This part closes the top of a small toy quadcopter's hub and keeps the power button in. Heights are from the hub's upper rim. The hub's opening is a rounded square 36.6 mm wide with 11.7 mm corner radii, and the rim is 38.5 mm wide outside. The hub's wall ends 5.5 mm below the rim, where draft has narrowed the opening to 36.47 mm, and its lower edge is free in a 5 mm wide gap at the middle of the left and right sides. The button is 8.6 mm square with 2.5 mm corners. It stands at the centre with its top at 3.8 mm, has a 10.2 mm flange whose top is at 1.85 mm, and moves down 0.2 mm; nothing but a finger may press it. Foam on the circuit board reaches 0.9 mm. Propeller tips pass 24.6 mm from the centre on the diagonals. It must stay on in a 1 m fall. We need 200,000 a year.

The cap must hold in a crash and never rest on the button. It is a PP injection moulding with a 0.7 mm shell, 38.4 mm wide, so it ends flush with the hub's rim.

Two hooks, 4 mm wide, reach down through the gaps and catch under the hub's wall with 0.2 mm of play. Each bends about 0.47 mm over a free length of 5.7 mm. At 0.85 mm thick that strains it 1.5 x 0.85 x 0.47 / 5.7² = 1.8 %, which PP takes. Two short tabs on the other sides centre the cap. Each barb needs a slide in the mould.

The ceiling lies 2.3 mm above the rim, which leaves the button's flange 0.45 mm of float. The button's opening is 0.2 mm larger all round, with a lead-in below so that it finds the button. A 12 mm bezel, 0.7 mm high, surrounds the button to within 0.1 mm of its top, so a flat object hardly presses it.

The model, in build123d:

```python
"""Cap. The hub's upper rim lies at z = 31 (CAP_Z); +y is forward."""

import math
from build123d import *

SHELL = 0.7  # cap and button
LEAN = math.tan(math.radians(0.7))  # draft
PLAY = 0.1  # between mouldings that lie in each other
RING_Z = 25.5
CAP_HALF, CAP_R, CAP_TOP, CAP_Z = 17.6, 11, 34, 31
CAP_TIERS = [(CAP_Z, 1.6), (32, 1.4), (CAP_TOP, 0)]
DECK_Z = RING_Z
HUB_BORE = 0.7
HOOK_W, HOOK_T, HOOK_BARB, HOOK_NOSE, TAB_DEPTH = 4, 0.8, 0.45, 1.3, 1.2
BEZEL, BEZEL_R, BEZEL_H = 12, 4, 0.7
CAP_BLEND, BEZEL_BLEND = 1.2, 0.5
BUTTON = 8.6
BUTTON_R = 2.5
BUTTON_LEAD_IN = 0.3


def rounded(width, length, radius, at=(0, 0)):
    def outline(grow):
        with BuildSketch() as sketch, Locations(at):
            if radius:
                RectangleRounded(width + 2 * grow, length + 2 * grow, radius + grow)
            else:
                Rectangle(width + 2 * grow, length + 2 * grow)
        return sketch.sketch

    return outline


cap_outline = rounded(2 * CAP_HALF, 2 * CAP_HALF, CAP_R)


def tiers(outline, *levels):
    """Sections of one outline at (height, offset), for a loft."""
    return [Pos(0, 0, z) * outline(grow) for z, grow in levels]


def drafted(outline, z0, z1, grow=0.0):
    """The ends of a wall that draws in from z0 toward z1."""
    return tiers(outline, (z0, grow), (z1, grow - LEAN * abs(z1 - z0)))


ceiling, reach = CAP_TOP - SHELL, CAP_HALF + HUB_BORE - 0.15
with BuildPart() as cap:
    loft(tiers(cap_outline, *CAP_TIERS), ruled=True)
    fillet(cap.edges().group_by(Axis.Z)[-1], CAP_BLEND)
    loft(tiers(cap_outline, (CAP_Z, HUB_BORE), (31.7, HUB_BORE - 0.1), (ceiling, -0.6)), ruled=True, mode=Mode.SUBTRACT)
    loft(tiers(rounded(BEZEL, BEZEL, BEZEL_R), (CAP_TOP, 0), (CAP_TOP + BEZEL_H, -0.05)), ruled=True)
    fillet(cap.edges().group_by(Axis.Z)[-1], BEZEL_BLEND)
    loft(drafted(rounded(BUTTON, BUTTON, BUTTON_R), CAP_TOP + BEZEL_H, ceiling, 0.22), ruled=True, mode=Mode.SUBTRACT)
    loft(tiers(rounded(BUTTON, BUTTON, BUTTON_R), (ceiling, 0.2 + BUTTON_LEAD_IN), (ceiling + BUTTON_LEAD_IN, 0.2)), ruled=True, mode=Mode.SUBTRACT)
    # two hooks catch under the hub's wall, two tabs centre the cap
    catch = DECK_Z - 2 * PLAY
    for side in (1, -1):
        with BuildSketch(Plane.XZ):
            hook = [(reach - HOOK_T - 0.1, ceiling + 0.1), (reach - 0.5, ceiling + 0.1), (reach + 0.3, CAP_Z + 0.8), (reach + 0.3, CAP_Z), (reach, CAP_Z), (reach, catch), (reach + 0.1 + HOOK_BARB, catch),
                    (reach + 0.1 + HOOK_BARB, catch - 0.2), (reach - 0.2, catch - HOOK_NOSE), (reach - HOOK_T + 0.05, catch - HOOK_NOSE)]
            Polygon(*[(side * x, z) for x, z in hook[::-side]], align=None)
        extrude(amount=HOOK_W / 2, both=True)
        with BuildSketch(Plane.YZ):
            tab = [(reach - HOOK_T, ceiling + 0.1), (reach - 0.5, ceiling + 0.1), (reach + 0.3, CAP_Z + 0.8), (reach + 0.3, CAP_Z), (reach, CAP_Z), (reach - 0.1, CAP_Z - TAB_DEPTH), (reach - HOOK_T, CAP_Z - TAB_DEPTH)]
            Polygon(*[(side * y, z) for y, z in tab[::-side]], align=None)
        extrude(amount=HOOK_W, both=True)

result = cap.part
```
